Dusty air leaves a duct in our vacuum dock and enters a lift-out canister. I need the piece that joins the two without a leak.

Datum: the canister's axis at port height, y toward the duct. The port's centre line runs along y at x = -41. The canister's outside there has a radius of 61.5 mm and leans 0.6°; its opening is about 24.8 wide and 16.8 high. The canister stands in its seat with about 0.4 mm of play to every side, and nothing clamps it. The duct ends in a rigid spigot at y = 64, 27 × 19 outside with 3.5 corners, bore 24 × 16, growing 0.75° per side away from the canister. Between them the piece passes a fixed opening of 31.2 × 23.2.

The canister is lifted straight up and lowered again every week or so, across this joint. The air inside is below room pressure and carries grit and lumps up to 14 mm. We need 50,000 a year.

The joint must give way each time the canister slides past, so it is rubber: EPDM, pressed in a mould that opens along the bore.

The rear is a socket 6 mm deep, 26.1 × 18.1. That is 0.45 mm per side less than the spigot's end, so it grips without a clamp, and the step behind it sets the depth. The passage is 25 × 17, wider than the spigot's bore, so lumps meet no edge where they leave it. Outside it measures 30.4 × 22.4, which leaves 0.4 mm all round in the fixed opening and a wall of 2.7 mm.

The front is cut to a cylinder of 61.1 mm radius about the canister's axis, 0.4 tighter than the canister. At rest the canister's play can use that up, but the suction draws the canister against the edge, and so the edge is pressed all round the passage while the dock runs. Since the port lies off centre, one flank is much longer than the other. The edge is plain: the rising canister could roll a thin lip over.

CAD program (CadQuery, mm):

```python
"""Inlet port boot."""

import math
import cadquery as cq

DOCK_DRAFT = 0.6
BOOT_X = 41
BOOT_W = 24
BOOT_H = 16
INLET_LEVEL = 238
CAN_R = 62
CAN_TOP = 288


def tan(degrees):
    return math.tan(math.radians(degrees))


def plate(w, h, r, start, end):
    return (
        cq.Workplane("XZ", origin=(x, start, 0))
        .rect(w, h)
        .extrude(start - end)
        .edges("|Y")
        .fillet(r)
    )


def canister_r(z):
    return CAN_R - (CAN_TOP - z) * tan(DOCK_DRAFT)


x = -BOOT_X
radius = canister_r(INLET_LEVEL) - 0.4

boot = (
    plate(BOOT_W + 6.4, BOOT_H + 6.4, 5, 27, 70)
    .cut(plate(BOOT_W + 2.1, BOOT_H + 2.1, 3, 64, 70))
    .cut(plate(BOOT_W + 1, BOOT_H + 1, 2.5, 10, 64))
    .cut(cq.Workplane("XY").circle(radius).extrude(20, both=True))
)

result = boot
```
